- Forms the biting edge of one jaw of a log grapple: it slides under logs on the ground, then holds them.
- Spans two parallel jaw plates, 8 mm thick with 188 mm between their inner faces, and ties their ends together.
- Datum: the ends of those jaw plates. The edge must lead them, so that they don't dig in first.
- Worst load: 6.5 kN at the middle of the edge, square to the plate, when this jaw alone meets a stump: the cylinder turns the jaw with 1,760 N m, and such a load has a lever of 272 mm.
- Scrapes over soil, stones and bark; outdoors down to −30 °C.
- Yearly need: 300.

The part is a beam 188 mm long that is also a scraper. At mid-span 6.5 kN gives 6,500 × 188 / 4 = 306 N m. In 6 mm plate, 63 mm wide there and bevelled, that is about 890 MPa if the ends are taken as hinged. Structural steel would bend; wear plate of 450 HB yields at around 1,200 MPa and resists the stones too. Even so, 5 mm of it would be too thin: at about 1,250 MPa it would be some 50 MPa past yield.

It is laser-cut. The nose stands 27 mm ahead of the jaw plates, with its corners cut back at 45° and rounded, so they don't catch. A ground 25° bevel leaves an edge 1.5 mm thick: thin enough to slip under a log, but not a knife.

The heel is hollow in the middle, while two horns run 51 mm back along the jaw plates. They lengthen the welds without a full-depth plate.

CAD program (build123d, mm):

```python
"""Inner jaw tip plate. Its nose points to +y, and the jaw plates end at y = 3."""

import math
from build123d import *

THICK, THIN = 8, 6  # plate; at 5 the worst load would bend this one
INNER_W = 204
INNER_GAP = INNER_W - 2 * THICK
TIP_NOSE, TIP_CORNER, TIP_HEEL, TIP_HORN, TIP_RADIUS = 30, 27, 33, 48, 14
TIP_LAND, TIP_BEVEL = 1.5, 25


def tip_plate_outline(length):
    """A blunt nose with cut corners, and a hollow heel whose horns run up the jaw plates."""
    half, horn = length / 2, TIP_HORN - TIP_HEEL
    right = [(half - 4 - 1.5 * horn, -TIP_HEEL), (half - 4, -TIP_HORN), (half, -TIP_HORN), (half, TIP_NOSE - TIP_CORNER), (half - TIP_CORNER, TIP_NOSE)]
    with BuildSketch() as outline:
        Polygon(*right, *[(-x, y) for x, y in reversed(right)], align=None)
        fillet([v for v in outline.vertices() if abs(v.X) < half - horn], TIP_RADIUS)
    return outline.sketch


length = INNER_GAP

with BuildPart() as plate:
    extrude(tip_plate_outline(length), THIN)
    with BuildSketch(Plane.YZ):  # ground bevel
        run = THIN / math.tan(math.radians(TIP_BEVEL))
        Polygon((TIP_NOSE, TIP_LAND), (TIP_NOSE, TIP_LAND + THIN), (TIP_NOSE - run, TIP_LAND + THIN), align=None)
    extrude(amount=length, both=True, mode=Mode.SUBTRACT)

result = plate.part
```
